Labs close a 2 L culture flask with this screw cap, using wet gloves. The datum is the flask's rim, with depths downwards.

- Neck thread: right hand, one start, two turns, pitch 4.23 mm, root 50 mm, crest 53 mm, 2.4 mm wide at the root, flanks 10° (facing down) and 45°. The crest's lower edge runs from 12.96 to 4.5 mm depth.
- Rim: 50 mm outside, 46 mm bore.
- A flange of 60 mm lies at 37.9 mm depth; stay 0.5 mm clear of it.
- A silicone gasket, 50 × 41 × 2 mm, seals on the rim, squeezed by 15 to 25%. Only the gasket may stop the cap. It must leave with the cap, yet come out by hand for washing.
- Hand torque: normally 2.8 N m, at worst 4 N m.
- Steam at 121 °C, off the flask; 70% ethanol.
- Quantity: 60,000 a year.

Wet gloves slip on a round skirt, so four lugs, 81 mm across, take the torque as a push about 36 mm from the axis: 4 / (2 × 0.036) = 56 N on each of two. They are hoods open below, with 2.4 mm walls, because solid lugs would sink. A gusset ties each roof to the crown.

At this volume the cap is injection moulded, in polypropylene that bears the steam. A threaded core unscrews, so the gasket's recess, 51.2 mm, stays inside the 51.4 mm crests. The thread engages the neck's by 0.8 mm and runs on 0.8 mm past the shut position. The skirt ends 1.5 mm above the flange, so the gasket alone stops the cap.

The gasket stretches over a 41.8 mm ring and sits behind a 0.2 mm bead, small enough to strip from the mould. Two 8 mm notches let a fingernail behind it.

The part in build123d (millimetres):

```python
"""Cap. Heights run upward from the skirt's lower edge, which lies 36.4 mm below the flask's rim when shut.

Only FLANGE_Z, CAP_Z, RIM_Z, THREAD_TOP and THREAD_END are heights above the bench on which the flask stands.
"""

from math import cos, radians, tan
from build123d import *

THREAD_D, PITCH, TURNS = 53, 4.23, 2
THREAD_W, LOAD_FLANK, BACK_FLANK, RAMP = 2.4, 10, 45, 25  # a ridge's width at its root, its flanks' slopes and that of its ends
LIP_H = 4.5
LEAD_IN = 0.6
CAP_ROOT_R, CAP_CREST_R, RECESS_R = 26.7, 25.7, 25.6  # all above the cap's thread lies inside its crests, so that the core unscrews
OVERTRAVEL = 0.8  # the cap's thread runs on so far, so that only the gasket stops the cap
FLANGE_Z = 224.5
GASKET_ID = 41
GASKET_T = 2
SQUEEZE, STRETCH, GASKET_PLAY = 0.4, 0.4, 0.3  # squeezed 20% on the rim; stretched over the cap's ring, with play above its bead
CAP_H, CAP_GAP, DRAFT = 41, 1.5, 0.6
CROWN_R, CROWN_EDGE, ROOT_EDGE, SHOULDER_Z = 28.75, 3.5, 0.5, 32
SKIRT_R, SKIRT_EDGE, PARTING_Z = 30.25, 0.6, 12
LUGS, LUG_R, LUG_W, LUG_BLEND, LUG_EDGE, TIP_EDGE = 4, 40.5, 14, 9, 1.2, 1.5
ROOF_SLOPE, CHEEK_SLOPE, TIP_SLOPE = 20, 33, 60
CHEEK_R, CHEEK_Z, CHEEK_BLEND = 31, 13.8, 3  # where a cheek's edge curves down into the skirt
RIBS, RIB_R, RIB_H, RIB_Z0, RIB_Z1 = 48, 0.9, 0.65, 3.5, 27
GUSSET_W, GUSSET_R, GUSSET_Z, GUSSET_EDGE, GUSSET_DRAFT = 4.6, 37.5, 40.8, 0.8, 2
TOP_T, CEILING_T, HOOD_T, HOOD_LEAN, MOUTH_R = 3, 2.4, 2.4, 0.2, 27.75
RING_T, RING_H, BEAD, SEAT_EDGE = 1.4, 4, 0.2, 0.2  # the ring that carries the gasket
NOTCH_W, NOTCH_DRAFT = 8, 5  # two gaps in the ring, where a fingernail gets behind the gasket
CAP_Z = FLANGE_Z + CAP_GAP
SEAT_Z = CAP_H - TOP_T
RIM_Z = CAP_Z + SEAT_Z - GASKET_T + SQUEEZE
THREAD_TOP = RIM_Z - LIP_H
THREAD_END = THREAD_TOP - TURNS * PITCH
LEAN = tan(radians(DRAFT))
RING_R = GASKET_ID / 2 + STRETCH
BEAD_Z = SEAT_Z - GASKET_T - GASKET_PLAY - BEAD


def thread(root, crest, turns):
    """A buttress ridge that starts at the back. The neck's flat flank faces down, and the cap's lies under it."""
    way, depth = (1 if crest > root else -1), abs(crest - root)
    load, back = tan(radians(LOAD_FLANK)), tan(radians(BACK_FLANK))
    foot, land = root - way * THREAD_W / 10, THREAD_W - depth * (load + back)  # the foot lies inside the wall
    heel, toe = ((r - THREAD_D / 2) * load for r in (foot, crest))
    with BuildPart() as ridge:
        with BuildSketch(Plane.XZ):
            Polygon((foot, heel), (crest, toe), (crest, toe + way * land), (foot, toe + way * (land + abs(crest - foot) * back)), align=None)
        with BuildLine():
            Helix(PITCH, turns * PITCH, crest)
        sweep(is_frenet=True)
        for z, end in (0, 1), (turns * PITCH, -1):  # both ends run out in a ramp
            with Locations(Pos(foot, 0, z + way * THREAD_W / 2) * Rot(Z=-way * end * RAMP)):
                Box(THREAD_W, 4 * THREAD_W, PITCH, align=(Align.MIN if way > 0 else Align.MAX, Align.CENTER, Align.CENTER), mode=Mode.SUBTRACT)
    return Pos(0, 0, THREAD_END) * Rot(Z=90) * ridge.part


def round_corners(section, *corners):
    for point, radius in corners:
        fillet(section.vertices().sort_by_distance(point)[0], radius)


def roof_z(r):
    return SHOULDER_Z - (r - CROWN_R) * tan(radians(ROOF_SLOPE))


def cap_top():
    """Crown, and the lugs' roof running all round."""
    with BuildPart() as top:
        with BuildSketch(Plane.XZ) as section:
            crown = (CROWN_R - (CAP_H - SHOULDER_Z) * LEAN, CAP_H)
            tip = (LUG_R - (roof_z(LUG_R) - PARTING_Z) * LEAN, roof_z(LUG_R))
            Polygon((0, PARTING_Z), (LUG_R, PARTING_Z), tip, (CROWN_R, SHOULDER_Z), crown, (0, CAP_H), align=None)
            round_corners(section, (crown, CROWN_EDGE), (tip, TIP_EDGE), ((CROWN_R, SHOULDER_Z), ROOT_EDGE))
        revolve(axis=Axis.Z)
    return top.part


def under_lugs():
    """What lies below the lugs' sloping edge, which the mould's parting follows."""
    knee = LUG_R - TIP_EDGE / 2
    z, out = CHEEK_Z + (knee - CHEEK_R) * tan(radians(CHEEK_SLOPE)), LUG_R + TIP_EDGE
    with BuildPart() as under:
        with BuildSketch(Plane.XZ) as section:
            Polygon((SKIRT_R, PARTING_Z), (out, PARTING_Z), (out, z + (out - knee) * tan(radians(TIP_SLOPE))), (knee, z),
                    (CHEEK_R, CHEEK_Z), align=None)
            round_corners(section, ((knee, z), TIP_EDGE), ((CHEEK_R, CHEEK_Z), CHEEK_BLEND))
        revolve(axis=Axis.Z)
    return under.part


def star(inset=0):
    """The plan of skirt and lugs, drafted upward from the parting."""
    with BuildPart() as prism:
        with BuildSketch(Plane.XY.offset(PARTING_Z)) as plan:
            Circle(SKIRT_R - inset)
            with PolarLocations(LUG_R / 2, LUGS):
                Rectangle(1.2 * LUG_R, LUG_W - 2 * inset)
            fillet(plan.vertices().filter_by(lambda v: Vector(v).length < LUG_R), LUG_BLEND + inset)
        extrude(amount=CAP_H)
        draft(prism.faces().sort_by(Axis.Z)[1:-1], Plane.XY.offset(PARTING_Z), DRAFT)
    return prism.part


def hood_pockets():
    """The hollows under the lugs."""
    end, drop = LUG_R - HOOD_T, HOOD_T / cos(radians(ROOF_SLOPE))
    with BuildPart() as pockets:
        with BuildSketch(Plane.XZ) as section:
            nose = (end - HOOD_LEAN, roof_z(end) - drop)
            Polygon((SKIRT_R, PARTING_Z), (end, PARTING_Z), nose, (SKIRT_R + HOOD_LEAN, roof_z(SKIRT_R) - drop), align=None)
            round_corners(section, (nose, HOOD_T / 2))
        revolve(axis=Axis.Z)
        add(star(HOOD_T), mode=Mode.INTERSECT)
    return pockets.part


def gusset():
    """The web from a lug's roof to the crown."""
    back, foot = THREAD_D / 2, roof_z(GUSSET_R) - GUSSET_EDGE
    with BuildPart() as web:
        with BuildSketch(Plane.XZ):
            Polygon((back, foot), (GUSSET_R, foot), (back, GUSSET_Z), align=None)
        extrude(amount=GUSSET_W / 2, both=True)
        draft(web.faces().filter_by(Axis.Y), Plane.XY.offset(foot), GUSSET_DRAFT)
        fillet(web.edges().sort_by(SortBy.LENGTH)[-2:], GUSSET_EDGE)
    return web.part


def rib(k):
    """Grip rib k, counted from a lug: five run up into each hood, one ends under each cheek, and five stand free between."""
    place = min(k % (RIBS // LUGS), -k % (RIBS // LUGS))
    top = roof_z(SKIRT_R) - HOOD_T if place < 3 else CHEEK_Z - RIB_R / 2 if place == 3 else RIB_Z1
    low = RIB_R - (PARTING_Z - RIB_Z0) * LEAN
    high = RIB_R + (top - PARTING_Z) * (LEAN if place < 3 else -LEAN)
    with BuildPart() as spindle:
        with BuildSketch(Plane.XZ):
            with BuildLine():
                CenterArc((0, RIB_Z0), low, -90, 90)
                Polyline((low, RIB_Z0), (RIB_R, PARTING_Z), (high, top))
                CenterArc((0, top), high, 0, 90)
                Line((0, top + high), (0, RIB_Z0 - low))
            make_face()
        revolve(axis=Axis.Z)
    return Rot(Z=k * 360 / RIBS) * Pos(SKIRT_R + RIB_H - RIB_R) * Rot(Z=180) * spindle.part


def cap_room():
    # Mouth, the thread's bore, the gasket's recess and seat, its beaded ring, and a ceiling that lies higher than the seat
    start, end = THREAD_END - CAP_Z - THREAD_W - LEAD_IN, THREAD_TOP - CAP_Z + OVERTRAVEL + CAP_ROOT_R - CAP_CREST_R
    seat, inner = RECESS_R - GASKET_T * LEAN, RING_R - RING_T
    tip, ceiling = SEAT_Z - RING_H, CAP_H - CEILING_T
    with BuildPart() as room:
        with BuildSketch(Plane.XZ) as section:
            Polygon((0, 0), (MOUTH_R + LEAD_IN, 0), (MOUTH_R, LEAD_IN), (MOUTH_R - start * LEAN, start - THREAD_W),
                    (CAP_ROOT_R, start), (CAP_ROOT_R, end), (RECESS_R, end + LEAD_IN), (seat, SEAT_Z),
                    (RING_R, SEAT_Z), (RING_R, BEAD_Z + BEAD), (RING_R + BEAD, BEAD_Z), (RING_R - STRETCH, tip),
                    (inner + RING_H * LEAN, tip), (inner, ceiling), (0, ceiling), align=None)
            round_corners(section, ((inner, ceiling), RING_T / 2), ((RING_R, SEAT_Z), SEAT_EDGE), ((seat, SEAT_Z), SEAT_EDGE))
        revolve(axis=Axis.Z)
    return room.part


def notches():
    """The ring's two gaps; the stretched gasket spans each one, over a floor that slopes away to the ceiling."""
    ceiling, out, root = CAP_H - CEILING_T, RING_R + RING_T, SEAT_Z - SEAT_EDGE
    with BuildPart() as gaps:
        with BuildSketch(Plane.XZ):
            Polygon((0, 0), (out, 0), (out, root), (RING_R, root), (RING_R - LEAD_IN, ceiling), (0, ceiling), align=None)
        revolve(axis=Axis.Z)
        with BuildSketch(Plane.XY.offset(ceiling)):
            Rectangle(THREAD_D, NOTCH_W)
        extrude(amount=-2 * RING_H, taper=-NOTCH_DRAFT, mode=Mode.INTERSECT)
    return gaps.part


def cap_thread():
    return Pos(0, 0, -CAP_Z) * thread(CAP_ROOT_R, CAP_CREST_R, TURNS + 1)


def cap_outside():
    """Crown, skirt, lugs, gussets and ribs, before the cap is hollow."""
    with BuildPart() as cap:
        add(cap_top())
        add(star(), mode=Mode.INTERSECT)
        shoulder = cap.edges().filter_by(GeomType.CIRCLE).filter_by(lambda e: (CROWN_R + SKIRT_R) / 2 < e.radius < SKIRT_R - LEAN)
        fillet(shoulder, LUG_EDGE)  # runs on round the lugs
        add(under_lugs(), mode=Mode.SUBTRACT)
        with BuildSketch(Plane.XZ) as skirt:
            foot = (SKIRT_R - PARTING_Z * LEAN, 0)
            Polygon((0, 0), foot, (SKIRT_R, PARTING_Z), (0, PARTING_Z), align=None)
            round_corners(skirt, (foot, SKIRT_EDGE))
        revolve(axis=Axis.Z)
        with PolarLocations(0, LUGS):
            add(gusset())
        add(hood_pockets(), mode=Mode.SUBTRACT)
        add([rib(k) for k in range(RIBS)])
    return cap.part


with BuildPart() as cap:
    add(cap_outside())
    add(cap_room(), mode=Mode.SUBTRACT)
    add(notches(), mode=Mode.SUBTRACT)
    add(cap_thread())

result = cap.part
```
